- One of two upright posts that carry a truck's sensor head, lamp and screen; cables run inside it.
- Datum: top of the foot plate z = 0, post's axis; x forward, the other post 190 away on the inner side.
- Sensor head: bolted through the inner face, M6, z = 1,041 and 1,067. Its cables leave there at z = 1,011 through a 22 bush.
- Lamp: outer face, M5, z = 679 and 1,021; lead at z = 719.
- Screen box: front face, M6, z = 614 and 749; lead through a 14 bush at z = 680.
- Foot plate: a 38 x 28 cable opening under the post.
- Load: someone pushes the head with 300 N, at up to z = 1,169, shared by both posts.
- Quantity: 300 a year.

Cables inside and bending outside both ask for a closed tube. I take 50.8 x 38.1 with a 3 mm wall in S235, deep side fore and aft. At 150 N and 1,169 mm the root sees about 28 MPa and the top moves about 2 mm, so the sensor's view stays steady.

It is sawn to 1,081 mm, the holes are cut, and it is welded to its foot. A nut cannot be held inside a closed tube, so the lamp and the screen box get 7 and 9 mm holes for blind rivet nuts.

The head's bolts pass right through. On the outer face their holes are 9.7, so a sleeve can slip in and bear on the inner wall; the bolt then clamps the sleeve and does not crush the tube. The inner holes are 6.6.

CAD program (build123d, mm):

```python
"""Left post, as seen from in front. Here z = 0 is the floor, 730.7 below the top of the foot plate; the other post stands toward +y."""

from build123d import *

T13 = 12.7
CLEAR = {3: 3.4, 4: 4.5, 5: 5.5, 6: 6.6, 8: 9, 10: 11, 12: 13.5}  # clearance holes, ISO 273
BODY_TOP = 718
POST = (50.8, 38.1)
POST_WALL = 3
POST_TOP = 1812
POST_PORT = 22
POST_LEADS = (10, 14)
SCREEN_Z = 1411
BOX_SCREW_Z = (1345, 1480)
LIGHT_Z = (1420, 1742)
HEAD_BOLT_Z = (1772, 1798)
HEAD_PORT_Z = 1742
POST_SLEEVE_HOLE = 9.7
UP = (Align.CENTER, Align.CENTER, Align.MIN)


def facing(point, way, x_dir=None):
    """The place whose z axis points that way."""
    return Plane(origin=point, x_dir=x_dir, z_dir=way).location


def drill(points, way, diameter, depth, cone=False):
    """Holes in the open part, from the points along a way; a blind one ends in the drill's cone."""
    with Locations(*(facing(p, way) for p in points)):
        Cylinder(diameter / 2, depth, align=UP, mode=Mode.SUBTRACT)
        if cone:
            with Locations((0, 0, depth)):
                Cone(diameter / 2, 0, 0.3 * diameter, align=UP, mode=Mode.SUBTRACT)


RIVET_NUT = {5: (7, 11.9, 5.5), 6: (9, 13.9, 6.5)}
MAST_FOOT_TOP = BODY_TOP + T13
LIGHT_SCREW_Z, LIGHT_LEAD_Z = (LIGHT_Z[0] - 10, LIGHT_Z[1] + 10), LIGHT_Z[0] + 30
side = -1

with BuildPart() as post:
    with BuildSketch(Plane.XY.offset(MAST_FOOT_TOP)):
        RectangleRounded(*POST, 2 * POST_WALL)
        RectangleRounded(POST[0] - 2 * POST_WALL, POST[1] - 2 * POST_WALL, POST_WALL, mode=Mode.SUBTRACT)
    extrude(amount=POST_TOP - MAST_FOOT_TOP)
    outer, front, inward = side * POST[1] / 2, POST[0] / 2, Vector(0, -side, 0)
    drill([(0, outer, z) for z in HEAD_BOLT_Z], inward, POST_SLEEVE_HOLE, POST_WALL)
    drill([(0, -outer, z) for z in HEAD_BOLT_Z], -inward, CLEAR[6], POST_WALL)
    drill([(0, outer, z) for z in LIGHT_SCREW_Z], inward, RIVET_NUT[5][0], POST_WALL)
    drill([(0, outer, LIGHT_LEAD_Z)], inward, POST_LEADS[0], POST_WALL)
    drill([(0, -outer, HEAD_PORT_Z)], -inward, POST_PORT, POST_WALL)
    drill([(front, 0, z) for z in BOX_SCREW_Z], (-1, 0, 0), RIVET_NUT[6][0], POST_WALL)
    if side < 0:
        drill([(front, 0, SCREEN_Z)], (-1, 0, 0), POST_LEADS[1], POST_WALL)

result = post.part
```
